- This is the upper half of an insulated jug's outer casing. It carries the lid's neck ring and two handle ears.
- Datum: the jug's axis, with z = 0 at the joint with the lower casing.
- Joint: a flange 0.61 mm thick and 224.2 mm across, its top at z = 0, to be gripped from above and below without heat. Its underside is flat outside radius 109.5.
- Packing beneath: radius 106.5 up to z = 82.6, radius 96.5 up to z = 100.6, radius 86.5 up to z = 104.6, radius 70 up to z = 114.6.
- Neck ring on top: foot 105 mm across, bore 99.6 mm with its lower edge rounded to a 1.3 mm radius, to be centred and welded. A hot tube 76.2 mm across rises through its middle.
- Ears: blades 16 x 1.71 mm, inner faces 67.5 mm from the axis, rising from feet under the top. The bend's inside radius is 2.6 mm. The gaps are soldered shut.
- Loads: 100 N up at each ear; 10 N m of lid torque.
- Outdoors. 100,000 a year.

The packing sets the outline: a wall 216 mm across, a shoulder sloping at 20 degrees with a 34 mm radius, and a flat deck at z = 115.5. The shell is 0.61 mm DC01 steel, drawn in three stages, pierced, and painted after welding.

A low cone, 1.5 mm high, centres the neck ring. The opening inside it is 90 mm across, so the steel stays 6.9 mm from the hot tube.

Each ear's bend would foul a close slot in the plain deck. A boss therefore lifts the slot by 0.8 mm, to where the bend is steeper. The slot is 16.3 x 2.8 mm, close enough for solder to fill.

At the joint the rim runs out to radius 113 and folds back under the lower flange, 2.5 mm past its edge. That locks the casing without heating the paint.

The part in CadQuery (millimetres):

```python
"""Upper shell."""

from math import radians, tan
import cadquery as cq

sheet = 0.61  # stock thickness of every drawn piece
draw_radius = 1.5  # usual small corner of a drawn piece
body_r = 108
seam_z, seam_r, seam_radius = 92, 113, 2.5
hem_w, hem_radius = 2.5, 0.9  # the upper shell's edge is folded flat under the lower one's flange
shoulder_slope, shoulder_radius = 20, 34
deck_z, deck_r, deck_step, step_radius = 207.5, 73, 2, 3  # the raised flat round the neck
deck_bore_r, pilot_r, pilot_h = 45, 50.3, 1.5  # a low cone that centres the neck ring
ear_x = 67.5
strip_w = 16
ear_t = 1.71
boss_h, boss_margin, boss_slope = 0.8, 1.8, 30  # a boss in the deck clears the ear's bend, so that its slot fits closely
slot_play = 0.15
slot_relief = 0.8  # the slot's inner edge follows the ear's bend
flange_r = seam_r - hem_radius
deck_h = deck_z - seam_z
shoulder_r, shoulder_h = deck_r + deck_step, deck_h - deck_step
shoulder_drop = (body_r - shoulder_r) * tan(radians(shoulder_slope))
slot_w, slot_l, slot_x = ear_t + 2 * slot_play + slot_relief, strip_w + 2 * slot_play, ear_x + (ear_t - slot_relief) / 2
upper_line = [(deck_bore_r, deck_h + pilot_h, 0), (pilot_r - pilot_h, deck_h + pilot_h, draw_radius), (pilot_r, deck_h, draw_radius),
              (deck_r, deck_h, step_radius), (shoulder_r, shoulder_h, step_radius),
              (body_r, shoulder_h - shoulder_drop, shoulder_radius), (body_r, sheet, seam_radius), (seam_r, sheet, hem_radius)]
hem_line = [(seam_r, -2 * sheet, hem_radius), (flange_r - hem_w, -2 * sheet, 0)]


def rounded_line(corners, t=0):
    """Points of the line with rounded corners, t to its right: first end, three per arc, last end."""
    points = [cq.Vector(x, z, 0) for x, z, _ in corners]
    directions = [(b - a).normalized() for a, b in zip(points, points[1:])]
    normals = [cq.Vector(d.y, -d.x, 0) for d in directions]
    line = [points[0] + normals[0] * t]
    for i in range(1, len(corners) - 1):
        before, after = normals[i - 1], normals[i]
        middle = (before + after).normalized()
        r = corners[i][2] if directions[i - 1].dot(after) < 0 else -corners[i][2]  # positive in a right turn
        centre = points[i] + middle * (r / middle.dot(before))
        line += [centre + n * (t - r) for n in (before, middle, after)]
    line.append(points[-1] + normals[-1] * t)
    return [(p.x, p.y) for p in line]


def draw(outline, line):
    """Continue the outline through the arcs of a rounded line to its last end."""
    for i in range(1, len(line) - 1, 3):
        outline = outline.lineTo(*line[i]).threePointArc(line[i + 1], line[i + 2])
    return outline.lineTo(*line[-1])


def drawn_wall(corners, t=sheet):
    """A wall round Z whose outside face runs down through the corners."""
    outside = rounded_line(corners)
    inside = rounded_line(corners, t)[::-1]
    outline = draw(cq.Workplane("XZ").moveTo(*outside[0]), outside)
    outline = draw(outline.lineTo(*inside[0]), inside)
    return outline.close().revolve(360, (0, 0, 0), (0, 1, 0))


def ear_outlines(z, w, l, r):
    """A rounded rectangle at each ear."""
    outline = cq.Sketch().rect(w, l).vertices().fillet(r).reset()
    return cq.Workplane("XY", origin=(0, 0, z)).placeSketch(
        outline.moved(cq.Location(cq.Vector(slot_x, 0, 0))),
        outline.moved(cq.Location(cq.Vector(-slot_x, 0, 0))),
    )


def bosses(z):
    return ear_outlines(z, slot_w + 2 * boss_margin, slot_l + 2 * boss_margin, boss_margin).extrude(boss_h, taper=90 - boss_slope)


def embossed_shell(corners):
    """The upper shell's wall, with a boss in its deck for each ear."""
    return drawn_wall(corners).union(bosses(deck_h)).cut(bosses(deck_h - sheet))


def ear_slots():
    return ear_outlines(deck_h + boss_h, slot_w, slot_l, sheet / 2).extrude(sheet, both=True)


result = embossed_shell(upper_line + hem_line).cut(ear_slots())
```
